Three motor leads, 0.9 mm each, run through a channel that is open on the underside of a drone's arm. We need 800,000 closing strips a year to keep them in and out of sight. Take x from the arm's hinge axis, y from its centreline. The channel is 4.4 wide from x = 8 to 12.5, widens to 6.6 at x = 17 and keeps that to 72.5. The arm's underside slopes down 1.2° toward the motor, and steps up by 1.2 between x = 17 and 12.5.

Inside, bosses at (20, −0.6) and (56, −0.6) end 2.2 above the underside, with 1.1 mm pilot holes for 1.4 mm screws whose heads are 2.7 across and 1.15 high. The leads pass these bosses on the +y side. Nothing may stand below the arm, and the only load is the leads' own spring.

The strip only has to hold back thin wires, so it is 1 mm of moulded ABS, matching the arm in colour. It lies inside the channel, flush with the underside, and is 0.2 mm narrower than the channel's nominal width, so it drops in without trimming. Its inner end follows the arm's taper and step.

A screw head would stand out below a flat 1 mm strip. So at each screw the strip rises in a 5 mm boss that meets the arm's own boss at 2.2 mm. The head sinks into a 3.1 mm well, 1.2 mm deep, and ends just inside the surface, with 1 mm of plastic under it.

Beside the boss about 1.4 mm of channel remains, enough for the 0.9 mm leads stacked one above another. The mould parts at the inner face: the core forms the bosses, the cavity the wells.

The model, in FreeCAD:

```python
"""Arm cover."""

import FreeCAD as App
import Part
from FreeCAD import Vector
from math import radians, tan

PLAY = 0.1  # on each side
SMALL_THROUGH = 1.6
SMALL_WELL = 3.1
DROOP = 1.2
BEAM = [  # x, top, bottom, width of the channel
    (3.5, 7.3, 1.2, 7.2),
    (8, 7.3, 1.2, 4.4),
    (12.5, 7.3, 1.2, 4.4),
    (17, 7.3, 0, 6.6),
    (63, 7.3, 0, 6.6),
    (66.5, 6.5, 0, 6.6),
    (73.5, 6, 0, 6.6),
]
COVER_T, COVER_END = 1, 72.5
COVER_SCREWS, COVER_SEAT = [(20, -0.6), (56, -0.6)], (1.2, 2.2)  # places; heights of the head's seat and of the boss


def prism(points, way):
    """A closed outline through the points, extruded along way."""
    return Part.Face(Part.makePolygon(points + points[:1])).extrude(way)


def pin(at, d, tip, root, draft=0.7):
    """A round boss, well or hole that is d across at its tip and widens toward its root."""
    base, way, h = Vector(*at, tip), Vector(0, 0, root - tip), abs(root - tip)
    if draft:
        return Part.makeCone(d / 2, d / 2 + h * tan(radians(draft)), h, base, way)
    return Part.makeCylinder(d / 2, h, base, way)


def underside(x):
    return 0.2 - (x - BEAM[0][0]) * tan(radians(DROOP))


def on_beam(x, y, h):
    return Vector(x, y, underside(x) + h)


COVER = [*BEAM[1:4], (COVER_END, *BEAM[-1][1:])]

# the side view and the plan view, each extruded past the other
side = prism(
    [on_beam(x, -5, low) for x, _, low, w in COVER]
    + [on_beam(x, -5, low + COVER_T) for x, _, low, w in COVER[::-1]],
    Vector(0, 10, 0),
)
plan = prism(
    [Vector(x, PLAY - w / 2, -5) for x, _, low, w in COVER]
    + [Vector(x, w / 2 - PLAY, -5) for x, _, low, w in COVER[::-1]],
    Vector(0, 0, 10),
)
cover = side.common(plan)

for x, y in COVER_SCREWS:
    z, seat, top = (underside(x) + h for h in (0, *COVER_SEAT))
    cover = cover.fuse(pin((x, y), SMALL_WELL + 1.9, top, z + 0.5)).removeSplitter()
    cover = cover.cut(pin((x, y), SMALL_WELL, seat, z - 1))
    cover = cover.cut(pin((x, y), SMALL_THROUGH, z, top, 0))

result = cover
Part.show(result)
```
